This hull keeps a delivery drone's batteries and electronics dry (IP54, -20 to 60 °C), while a metal hub standing on its floor carries the arms; 100 are needed a year. From the point midway between the arm joints, x toward the nose and z up, six sockets point outward at z = 0, 60° apart and the first 30° from the nose, with faces at radius 232 mm, heads 43 mm across, a lug 14 wide and 7 long rising to 28.5, and at radius 217.5 to 223.5 a foam ring, 7.4 mm thick on a 40.2 mm neck, that seals when squeezed by 30 %. A cargo pod meets the underside at z = -80 with four M4 at (±59, ±78) and a 12 mm grommet at (48, 48), and a lid closes the top at z = 66 on a 6 mm wide seal of radius 148, held by a hinge at -y, on four M2.5 in the hull, and a 76 N latch at +y, on two, after a battery deck of radius 132 has gone in.

The hull has to seal round six sockets without loading them. Rotation moulding in PA6 gives one hollow piece, stubs included, from a simple tool; the wall is 1.7 mm.

PA6 swells with moisture and warmth, by about 2.2 mm at the stubs. The stubs are therefore cut open 2.5 mm short of the socket faces, and a notch leaves the same gap along the sides, the end and the corners of each lug. The notch's own corners therefore have a radius of 2.5 mm: one of 4.5 mm leaves only 1.7 mm at the lug's corners, and they touch once the hull has swollen by 2.0 mm. The stubs' 50.6 mm bore squeezes the foam from 7.4 to 5.2 mm and slides on it, but not all round. On the flanks the blend into the dome already begins over the foam, whose inner edge is squeezed by only 20 %. A fully swollen hull also lifts its stubs by 0.8 mm and widens their bore by 0.5 mm, which leaves 6.2 mm, or 16 %, on top. Rings 7.4 mm thick thus miss the 30 %, so the foam rings' designer is asked to make them 9 mm thick. Squeezed to 6.2 mm, these keep 31 % on top of a swollen hull, and they keep 30 % all round at their outer edge, save on top of a dry hull: there the notch reaches in to radius 222.5 mm and bares the foam's outer 1 mm, but the 5 mm behind it are squeezed by 42 %. A 58 mm radius blends each stub into the dome, so the powder flows and the wall stays even.

The top opening is 286 mm across and passes the battery deck with 11 mm to spare all round. Round it a rim 1.5 mm high carries the seal above standing water. Raised flats give hinge and latch a plane seat on the dome. The floor stays flat for hub and cargo pod.

The part in build123d (millimetres):

```python
"""Body."""

import functools
import math
from build123d import *

ARM_ANGLES = [-30, 30, 90, 150, 210, 270]  # of the sockets, counted from the nose (+x)
JOINT_R = 232  # centre to the arm joints
CLEAR = {2.5: 2.9, 3: 3.4, 4: 4.5}  # clearance holes
HULL = (184, 126, 90, 2.2, 2.6)
BODY_WALL = 1.7
LID_CREST = 5
FLARE = 58  # blend of the stubs into the body
STUB_GAP, STUB_STOCK, STUB_CORNER = 2.5, 4, 6  # they are moulded so far past the joint, with round ends
FLOOR_Z = -80
SEAM_Z = 66
SEAM_GAP = 0.5
RIM_R, RIM_H, RIM_DRAFT = 156, 1.5, 1  # raised rim under the lid
OPENING_R = 143
HINGE_ANGLE, LID_LATCH_ANGLE = 270, 90
PAD_W, HINGE_PAD_W, PAD_RISE, PAD_DEPTH, PAD_TAPER = 19, 36, 1, 9, 35  # moulded flats under latches and hinge
GROMMET_AT = (48, 48)  # leads and air pass through the floor into the cargo pod
PORT_D = 12
ROOT_D = 54
SOCKET_HEAD_L = 7
LUG_W = 14
SCREW_PITCH = 8.5
LATCH_HOLES = (-15.25, 0, 0)  # middle and angle of each pair of holes
LID_CATCH_HOLES = (16, 0, 90)
FIXED_LEAF_HOLES, MOVING_LEAF_HOLES = ([(side * LID_CATCH_HOLES[0], y, 90) for y in (-8.25, 8.25)] for side in (-1, 1))
POST_AT = (59, 78)  # four M4 that hold the cargo pod
UP = (Align.CENTER, Align.CENTER, Align.MIN)
DOWN = (Align.CENTER, Align.CENTER, Align.MAX)
SIDES = (-1, 1)


def sin(degrees):
    return math.sin(math.radians(degrees))


def cos(degrees):
    return math.cos(math.radians(degrees))


def tan(degrees):
    return math.tan(math.radians(degrees))


def hull_at(z):
    """Radius of the dome at a height, and its slope there in degrees."""
    a, b, _, n, _ = HULL
    r = a * (1 - (z / b) ** n) ** (1 / n)
    return r, math.degrees(math.atan2((r / a) ** (n - 1) / a, (z / b) ** (n - 1) / b))


def hole_pair(seat, pair):
    """Places of the two screws of a fitting."""
    return [seat * Pos(*pair[:2]) * Rot(0, 0, pair[2]) * Pos(side * SCREW_PITCH / 2, 0) for side in (-1, 1)]


SPOKES = [Rot(0, 0, angle) for angle in ARM_ANGLES]
JOINTS = [spoke * Pos(JOINT_R, 0, 0) for spoke in SPOKES]
INWARD = Rot(0, -90, 0) * Rot(0, 0, -90)  # from a socket's face: z into the body, y up
SEAM_R, SEAM_SLOPE = hull_at(SEAM_Z + SEAM_GAP / 2)
HINGE_SEAT, LID_LATCH_SEAT = (
    Rot(0, 0, angle) * Pos(SEAM_R + PAD_RISE / sin(SEAM_SLOPE), 0, SEAM_Z + SEAM_GAP / 2) * Rot(0, SEAM_SLOPE, 0) * Rot(0, 0, 180)
    for angle in (HINGE_ANGLE, LID_LATCH_ANGLE))
POSTS = [(x * POST_AT[0], y * POST_AT[1]) for x in SIDES for y in SIDES]
BODY_FITTINGS = [(LID_LATCH_SEAT, LATCH_HOLES)] + [(HINGE_SEAT, pair) for pair in FIXED_LEAF_HOLES]


def fitting_holes(fittings):
    return [hole for seat, pair in fittings for hole in hole_pair(seat, pair)]


def spheroid(sizes, wall, steps=12):
    """A smooth solid of revolution about z, one wall inside its sizes."""
    radius, above, below, full_above, full_below = sizes
    points = []
    for k in range(2 * steps + 1):
        angle = 90 - 90 * k / steps
        height, n = (above, full_above) if angle >= 0 else (below, full_below)
        reach = (abs(cos(angle)) ** n + abs(sin(angle)) ** n) ** (-1 / n)
        u, v = reach * abs(cos(angle)), reach * abs(sin(angle))
        normal = Vector(u ** (n - 1) / radius, v ** (n - 1) / height).normalized()
        points.append((radius * u - wall * normal.X if abs(angle) < 90 else 0, math.copysign(height * v - wall * normal.Y, angle)))
    with BuildPart() as solid:
        with BuildSketch(Plane.XZ):
            with BuildLine():
                Spline(points, tangents=[(1, 0), (-1, 0)])
                Line(points[-1], points[0])
            make_face()
        revolve()
    return solid.part


def pad(start, end, wall, width=PAD_W, crest=0):
    """A flat for a fitting, from start to end along x with its face on z = 0; a crest rounds it."""
    inset = wall * tan(45 - PAD_TAPER / 2)
    with BuildPart() as solid:
        for depth in (0, PAD_DEPTH):
            grow = 2 * (depth * tan(PAD_TAPER) - inset)
            with BuildSketch(Plane.XY.offset(-wall - depth)):
                with Locations(((start + end) / 2, 0)):
                    Rectangle(end - start + grow, width + grow)
                if crest:
                    fillet(vertices(), crest + grow / 2)
        loft(ruled=True)
        if crest:
            fillet(solid.faces().sort_by(Axis.Z)[-1].edges(), crest - wall)
    return solid.part


def lid_pads(wall):
    return [HINGE_SEAT * pad(-24, 23, wall, width=HINGE_PAD_W, crest=LID_CREST), LID_LATCH_SEAT * pad(-48, 23, wall, crest=LID_CREST)]


@functools.cache
def body_form(wall):
    """As it is moulded, with its stubs shut."""
    stubs = [joint * Pos(STUB_STOCK - wall, 0, 0) * Rot(0, 90, 0) for joint in JOINTS]
    ball, flats = spheroid(HULL, wall), lid_pads(wall)
    with BuildPart() as form:
        with Locations(*stubs):
            Cylinder(ROOT_D / 2 - wall, 90, align=DOWN)
        fillet(form.edges().filter_by(GeomType.CIRCLE).filter_by(lambda edge: edge.arc_center.length > HULL[0]), STUB_CORNER - wall)
        add(ball)
        roots = form.edges().filter_by(GeomType.BSPLINE).filter_by(lambda edge: edge.is_closed)
        fillet(roots, FLARE + wall)
        add(flats)
        split(bisect_by=Plane.XY.offset(FLOOR_Z + wall))
        split(bisect_by=Plane.XY.offset(SEAM_Z - wall), keep=Keep.BOTTOM)
        with Locations((0, 0, SEAM_Z - wall)):
            rim = RIM_R - wall * math.tan(math.atan2(RIM_H, RIM_DRAFT) / 2)
            Cone(rim, rim - RIM_DRAFT, RIM_H, align=UP)
    return form.part


def stub_notch():
    """Seen from above, round the lug of a joint that lies at the origin."""
    with BuildSketch() as notch:
        RectangleRounded(2 * (SOCKET_HEAD_L + STUB_GAP), LUG_W + 2 * STUB_GAP, STUB_GAP)  # keeps the gap at the lug's corners too
    return notch.sketch


outside, room, notch = body_form(0), body_form(BODY_WALL), stub_notch()
with BuildPart() as body:
    add(outside)
    add(room, mode=Mode.SUBTRACT)
    with Locations((0, 0, SEAM_Z)):
        Cylinder(OPENING_R, 4 * BODY_WALL, mode=Mode.SUBTRACT)
    with Locations(*[joint * INWARD * Pos(0, 0, STUB_GAP) for joint in JOINTS]):
        Cylinder(ROOT_D, STUB_GAP + 2 * STUB_STOCK, align=DOWN, mode=Mode.SUBTRACT)
    extrude([(joint * notch).face() for joint in JOINTS], amount=ROOT_D, mode=Mode.SUBTRACT)
    with Locations(*fitting_holes(BODY_FITTINGS)):
        Cylinder(CLEAR[2.5] / 2, 3 * BODY_WALL, mode=Mode.SUBTRACT)
    with BuildSketch(Plane.XY.offset(FLOOR_Z)):
        with Locations(*POSTS):
            Circle(CLEAR[4] / 2)
        with Locations(GROMMET_AT):
            Circle(PORT_D / 2)
    extrude(amount=2 * BODY_WALL, both=True, mode=Mode.SUBTRACT)

result = body.part
```
